A robot's arm turns on its base at 20 degrees a second, driven by an 18-tooth pinion of module 1.5 with a 12 mm face. This gear must slow the pinion three to one, at a centre distance of 54 mm that may stray by 0.2 mm. It sits on a torque-limiting ring, 60 mm inside, 62 outside and 12 long, which slips at 20 N m when the arm is knocked; a flange below and a retaining clip above hold it endways. The space is closed and lightly greased. We need 25 a year.

Three to one on 18 teeth makes 54 teeth, with a pitch diameter of 81 mm, which gives the 54 mm centres.

The highest load is the slip torque: 20 N m / 0.0405 m = 494 N at the teeth. Over a 12 mm face of module 1.5 that is about 67 MPa at the root. Aluminium 7075-T6 carries this easily and is far lighter than steel. The blank is turned from tube, which saves boring out a 62 mm hole, and the teeth are hobbed.

The bore is a plain 62 mm for the slip ring, with a 0.5 mm lead-in at the lower end. Between bore and tooth root 7.6 mm of rim remain, so the ring's pressure hardly spreads the teeth.

If the centres are 0.2 mm too close, the play shrinks by 2 x 0.2 x tan 20° = 0.15 mm. The teeth are cut thinner by that much, so they don't bind.

CAD program (build123d, mm):

```python
"""Yaw gear."""

import math
from build123d import *

YAW_MODULE = 1.5
YAW_TEETH = 54
YAW_FACE = 12
BACKLASH = 0.15
SLIP_RING = (60, 62, YAW_FACE)
LEAD_IN = 0.5
UP = (0, 0, 1)


def polar(r, angle):
    return r * math.cos(math.radians(angle)), r * math.sin(math.radians(angle))


def half_tooth(module, teeth, backlash, r):
    """Half the angle that an involute tooth of 20 degrees takes at radius r."""
    pitch = module * teeth / 2
    base = pitch * math.cos(math.radians(20))
    involute = lambda r: math.degrees(math.sqrt(max(r * r / base / base - 1, 0)) - math.acos(min(base / r, 1)))
    return 90 / teeth - math.degrees(backlash / 2 / pitch) + involute(pitch) - involute(r)


def gear_outline(module, teeth, backlash):
    """Involute teeth, the first on +x."""
    pitch = module * teeth / 2
    base, tip, root = pitch * math.cos(math.radians(20)), pitch + module, pitch - 1.25 * module
    foot, edges = max(base, root), []
    for k in range(teeth):
        at = lambda r, side, k=k: polar(r, k * 360 / teeth + side * half_tooth(module, teeth, backlash, r))
        for side in (-1, 1):
            edges.append(Edge.make_three_point_arc(at(foot, side), at((foot + tip) / 2, side), at(tip, side)))
            if foot > root:
                edges.append(Edge.make_line(at(root, side), at(foot, side)))
        edges.append(Edge.make_three_point_arc(at(tip, -1), at(tip, 0), at(tip, 1)))
        edges.append(Edge.make_three_point_arc(at(root, 1), polar(root, (k + 0.5) * 360 / teeth), at(root, -1, k + 1)))
    face = Face(Wire(edges))
    return face if face.normal_at().Z > 0 else -face


def seat(at, along):
    """The place of a screw or tool that enters at a point, going along."""
    return Location(Plane(origin=at, z_dir=-Vector(along)))


with BuildPart() as gear:
    extrude(gear_outline(YAW_MODULE, YAW_TEETH, BACKLASH), YAW_FACE)
    with Locations(seat((0, 0, 0), UP)):
        CounterSinkHole(SLIP_RING[1] / 2, SLIP_RING[1] / 2 + LEAD_IN, YAW_FACE, 90)

result = gear.part
```
